- Closes the rear of a gripper's air cylinder and stops the piston. Datum: the face that the piston meets.
- Bore: 33 H8, with a shoulder at 31.4 mm diameter, 0.2 mm ahead of the datum when air holds the plug back.
- A retaining ring, 1.2 mm thick, bears on the plug's back 4.2 mm behind the datum.
- Seal: O-ring, 30 × 1.5.
- The piston's rear has an opening 10.5 mm wide. A bolt head lies 2.05 mm inside it when the piston is home.
- The piston lands on a ring from 11.1 to 16 mm diameter with up to 377 N.
- Air at 0.6 MPa pushes on the whole face.
- A toolroom must be able to pull the plug out from behind with a common screw.
- Yearly need: 500.

Air loads the plug with 0.6 MPa × 855 mm² = 513 N. Over a disc 4.2 mm thick, held near its rim, that is about 11 MPa, and roughly double at the central thread, so aluminium 6061-T6 is ample. It is turned from bar, parted off, faced and tapped.

The body is 32.9 mm across. Pushed home on the shoulder it moves 0.2 mm forward, which gives the retaining ring room to spring in. The seal's groove sits midway in the thickness, 2 mm wide and 30.6 mm across at its floor, and squeezes the cord by 20 %.

For removal there is a blind M3 thread in the back. Its drilled hole is almost 5 mm deep with the point and would break through a 4.2 mm disc. I therefore add a nose in front, 8 mm across and 1.8 mm high. It leaves 1 mm of metal ahead of the drill and enters the piston's opening 0.25 mm short of the bolt.

The part in build123d (millimetres):

```python
"""Rear plug. z = 0 is the face that stops the piston"""

from math import radians, tan
from build123d import *

STROKE = 5.1
BREAK = 0.3  # small chamfers
DRILL_POINT = 140
M3 = 3
M3_DRILL = 2.5
MOUTH = 0.2  # countersink of a thread
BORE_FLOOR = 33.5
PLUG_BORE = 33  # behind the ring it is the pilot, 33 H8, for a wrist plate's spigot up to 3.3 long
PLUG_GROOVE_D = 30.6
PLUG_GROOVE = 2
RING_DEPTH = 53.5
RING_THICK = 1.2
PISTON_LENGTH = 9.5
PLUG_DEPTH = BORE_FLOOR + PISTON_LENGTH + STROKE
PLUG_D, PLUG_THICK = PLUG_BORE - 0.1, RING_DEPTH - RING_THICK - PLUG_DEPTH
PLUG_NOSE_D, PLUG_NOSE = 8, 1.8  # backs the pulling thread, and dips clear into the piston
PULL_THREAD, PULL_DRILLED = 3.5, 4.5  # an M3 screw draws the plug out


def point_length(d):
    """Length of a drill's cone."""
    return d / 2 / tan(radians(DRILL_POINT / 2))


def blind_hole(d, depth, drill, drill_depth, mouth=0.0):
    """A tapped or reamed hole from z = 0 downward, with the drilled hole under it and a chamfer at its mouth."""
    top = [(d / 2 + mouth, 0), (d / 2, -mouth)] if mouth else [(d / 2, 0)]
    with BuildPart(mode=Mode.PRIVATE) as hole:
        with BuildSketch(Plane.XZ):
            Polygon((0, 0), *top, (d / 2, -depth), (drill / 2, -depth), (drill / 2, -drill_depth), (0, -drill_depth - point_length(drill)), align=None)
        revolve(axis=Axis.Z)
    return hole.part


with BuildPart() as plug:
    with BuildSketch(Plane.XZ) as profile:
        Polygon((0, -PLUG_THICK), (PLUG_D / 2, -PLUG_THICK), (PLUG_D / 2, 0), (PLUG_NOSE_D / 2, 0), (PLUG_NOSE_D / 2, PLUG_NOSE), (0, PLUG_NOSE), align=None)
        chamfer(profile.vertices().group_by(Axis.X)[-1], BREAK)
        with Locations((PLUG_GROOVE_D / 2, -PLUG_THICK / 2)):
            Rectangle(PLUG_BORE, PLUG_GROOVE, align=(Align.MIN, Align.CENTER), mode=Mode.SUBTRACT)
    revolve(axis=Axis.Z)
    with Locations((0, 0, -PLUG_THICK)):
        add(blind_hole(M3, PULL_THREAD, M3_DRILL, PULL_DRILLED, MOUTH), rotation=(180, 0, 0), mode=Mode.SUBTRACT)

result = plug.part
```
